A gear motor's shaft carries a pinion that would bend it if only the gearbox held it. This part supports the shaft's outer end.

Datum: the pinion's axis and its outer end face; z up.
- Bearing to hold: flanged ball bearing, 8 mm bore, 16 mm outside, 5 mm wide including a 1.1 mm flange.
- Two posts stand at 18 mm either side of the axis and 14 mm above it. Their shoulders are 1.5 mm beyond the pinion's face, and each ends in a spigot of 6.04 mm diameter, 4 mm long.
- The housing wall is 7 mm beyond the pinion's face.
- Load: up to 320 N across the shaft, reversing with the drive.
- It works in grease, inside a closed housing.

Two are wanted each year. Motor, pinion and support must lift out together.

Only 7 mm lies between pinion and wall, so this has to be a flat plate. I make it 4 mm thick: it starts on the post shoulders at 1.5 mm and ends at 5.5 mm, which leaves 1.5 mm to the wall. The bearing's body behind its flange is 3.9 mm, so the plate holds all of it. The flange sits on the pinion's side.

The outline is a band round three circles, with 5 mm of metal round the bearing and 4 mm round each post. At 320 N the seat carries 320 / (16 x 3.9) = 5 MPa, so 6061-T6 is ample.

The blank is laser-cut, but a cut edge is no bearing seat. The 16 mm seat and the two 6 mm holes are therefore drilled and reamed in one jig, which keeps their spacing true. The spigots are 0.04 mm oversize and press in, so no screw heads take up room.

CAD program (OpenSCAD, mm):

```openscad
// Pinion bridge.
//
// x points from the pinion to the housing wall; x = 0 is the plate's face on the post shoulders, 1.5 beyond the pinion's end face.
// The pinion's axis lies at y = 0, z = 38.

$fn = 96;

THIN_PLATE = 4;
MOUTH = 0.3;
PRESS = 0.015;  // a ball bearing's seat in aluminium is N7
PINION_SEAT = 16;  // flanged bearing F688
GEAR_MODULE = 1;
PINION_TEETH = 20;
SPUR_TEETH = 56;
MOTOR_Z = GEAR_MODULE * (PINION_TEETH + SPUR_TEETH) / 2;
BRIDGE_POST = [18, 52];
POST_SPIGOT = 6;
BOTH = [1, -1];
eps = 0.01;

// A through bore along z with a chamfered mouth at each end.
module reamed(d, depth) {
    r = d / 2;
    rotate_extrude()
        polygon([
            [0, -eps],
            [r + MOUTH + eps, -eps],
            [r, MOUTH],
            [r, depth - MOUTH],
            [r + MOUTH + eps, depth + eps],
            [0, depth + eps]
        ]);
}

module bridge_posts() {
    for (s = BOTH)
        translate([s * BRIDGE_POST[0], BRIDGE_POST[1]])
            children();
}

module pinion_bridge_holes() {
    translate([0, MOTOR_Z])
        reamed(PINION_SEAT - PRESS, THIN_PLATE);
    bridge_posts()
        reamed(POST_SPIGOT, THIN_PLATE);
}

module pinion_bridge() {
    // The profile's x and y become the part's y and z.
    rotate([90, 0, 90])
        difference() {
            linear_extrude(THIN_PLATE)
                hull() {
                    translate([0, MOTOR_Z])
                        circle(13);
                    bridge_posts()
                        circle(7);
                }
            pinion_bridge_holes();
        }
}

pinion_bridge();
```
